- Holds a plasma torch on its arm, gives way when the nozzle hits a tilted offcut, and returns it to its place.
- Datum: the arm's top face and the axis of its 60 bore. The arm is 124 round there.
- Torch: barrel 35, 1.1 kg, nozzle 262 below the datum. Its height must be adjustable.
- Three posts, 8 thick, on a 98 circle, with heads 50 up. Each has a spring (13 outside, 51 free, 2.15 N/mm) on a washer 24 across and 2 thick.
- Three switches midway between the posts, on the same circle, 1 below the datum. They sense any metal within 2.
- It must give way at 15 to 40 N at the nozzle, from any side, and tip 10 degrees freely.
- Hot spatter. 60 a year.

A round part that must tip alike in every direction is best turned, so it is one piece of 6061 bar: light on the arm, and metal enough for the switches.

The flange is 124 across and 10 thick. That leaves the springs 38, so each presses 13 x 2.15 = 28 N. The cup tips over the flange's edge, 62 out: 84 N x 62 / 262 = 20 N at the nozzle, and about 24 with the weight of torch and cup.

The post holes are 16, so the cup tips 10 degrees before a post touches. The washers bridge them.

A 59.8 pilot reaches 5.5 into the arm's bore. Once home, it centres the torch within 0.1. The post holes let a lifted cup slide 4, so the pilot's 45-degree taper is 4.5 long and gathers 30 - 25.4 = 4.6 sideways. A taper of 3 would gather only 3.1, and the pilot could land on the bore's rim and stay there. The cup may return slightly turned, which a round torch doesn't mind.

Two M8 set screws, 90 degrees apart, press the barrel against the 35.1 bore. Loosened, they let it slide. Clear anodising finishes it.

The part in FreeCAD (millimetres):

```python
"""Breakaway cup."""

import math
import FreeCAD as App
import Part
from FreeCAD import Vector

UP = Vector(0, 0, 1)
DISC_D, DISC_BORE, CUP_D, CUP_H, CUP_FLANGE, CUP_PCD, CUP_SCREW_Z = 124, 60, 60, 75, 10, 98, 58
CUP_HOLE = 16
PLASMA_D = 35


def ring(diameter, count=4, first=45):
    """Points on a bolt circle."""
    angles = [math.radians(first + k * 360 / count) for k in range(count)]
    return [Vector(diameter / 2 * math.cos(a), diameter / 2 * math.sin(a), 0) for a in angles]


def drill(part, points, way, d, depth):
    """The part with holes in it, from each point along way."""
    return part.cut([Part.makeCylinder(d / 2, depth, p, way) for p in points])


def turned(profile):
    """A solid of revolution about z, from (radius, z) points."""
    points = [Vector(x, 0, z) for x, z in profile]
    face = Part.Face(Part.makePolygon(points + points[:1]))
    return face.revolve(Vector(0, 0, 0), UP, 360)


CUP_SET_SCREWS = ring(CUP_D, 4, -30)[:2]

r, bore, pilot = CUP_D / 2, PLASMA_D / 2 + 0.05, DISC_BORE / 2 - 0.1
# The pilot's taper gathers 4.6; the post holes let a lifted cup slide 4
cup = turned([
    (bore, -5.5),
    (pilot - 4.5, -5.5),
    (pilot, -1),
    (pilot, 0),
    (DISC_D / 2, 0),
    (DISC_D / 2, CUP_FLANGE - 1),
    (DISC_D / 2 - 1, CUP_FLANGE),
    (r, CUP_FLANGE),
    (r, CUP_H - 8),
    (r - 8, CUP_H),
    (bore + 1, CUP_H),
    (bore, CUP_H - 1),
])
cup = drill(cup, ring(CUP_PCD, 3, -90), UP, CUP_HOLE, CUP_FLANGE)
for way in CUP_SET_SCREWS:
    cup = drill(cup, [Vector(0, 0, CUP_SCREW_Z)], way, 8, r + 1)

result = cup
Part.show(result)
```
